Twenty times a year a robot's battery has to be held down on its tray, and if the robot falls over, the hold-down must carry the pack's whole 103 N. The pack is 170 mm wide and 150 mm high, and must slide out lengthwise underneath without the hold-down being removed; a foam strip, 140 × 50 mm and 3 mm thick, goes between them and should be squeezed to about 2 mm. The tray offers four M4 threads, 104 mm to each side of the pack's middle and 18 mm before and behind the hold-down's own middle, all reached from above.

A hoop bent from one laser-cut strip gives both legs and both feet without a weld. I use mild steel, 1.5 mm thick and 60 mm wide, which covers the 50 mm foam.

The inside is 172 mm wide, so the pack has 1 mm at each side to slide. It is 152 mm high, which leaves the foam its 2 mm.

The worst case is the pack hanging in the hoop. Taken as a simple beam 173.5 mm long, the top sees 103 × 0.1735 / 8 = 2.2 N m. Its section modulus is 22.5 mm³, so the stress is about 100 MPa, under half of the steel's yield.

The feet turn outward and end 114 mm from the middle. The middles of their 4.5 mm holes are then 16.5 mm from the legs, enough for a screw head and a key from above.

The part in build123d (millimetres):

```python
"""Battery strap."""

from collections import namedtuple
from build123d import *

PACK = (170, 260, 150)
STRAP_W = 60
STRAP_T = 1.5
STRAP_X = 104
STRAP_YS = (-8, 28)
STRAP_Y = sum(STRAP_YS) / 2
FOAM_GAP = 2
CLEAR = {2: 2.4, 2.5: 2.9, 3: 3.4, 4: 4.5, 5: 5.5, 6: 6.6, 8: 9}
DOWN = (Align.CENTER, Align.CENTER, Align.MAX)


def drilled(d, depth):
    Cylinder(d / 2, depth, align=DOWN, mode=Mode.SUBTRACT)


Strip = namedtuple("Strip", "line thick radius width")
STRAP_SIDE, STRAP_TOP = PACK[0] / 2 + 1 + STRAP_T / 2, PACK[2] + FOAM_GAP + STRAP_T / 2
STRAP = Strip([(-STRAP_X - 10, STRAP_T / 2), (-STRAP_SIDE, STRAP_T / 2), (-STRAP_SIDE, STRAP_TOP), (STRAP_SIDE, STRAP_TOP), (STRAP_SIDE, STRAP_T / 2), (STRAP_X + 10, STRAP_T / 2)], STRAP_T, 1.5, STRAP_W)


def strip_section(strip):
    with BuildSketch(Plane.XZ) as sketch:
        with BuildLine():
            FilletPolyline(*strip.line, radius=strip.radius + strip.thick / 2)
        trace(line_width=strip.thick)
    return sketch.sketch


def strap_screws():
    return [Pos(side * STRAP_X, y) for side in (-1, 1) for y in STRAP_YS]


with BuildPart() as strap:
    extrude(strip_section(STRAP), STRAP_W / 2, both=True)
    with Locations(*[Pos(0, -STRAP_Y, STRAP_T) * p for p in strap_screws()]):
        drilled(CLEAR[4], STRAP_T)

result = strap.part
```
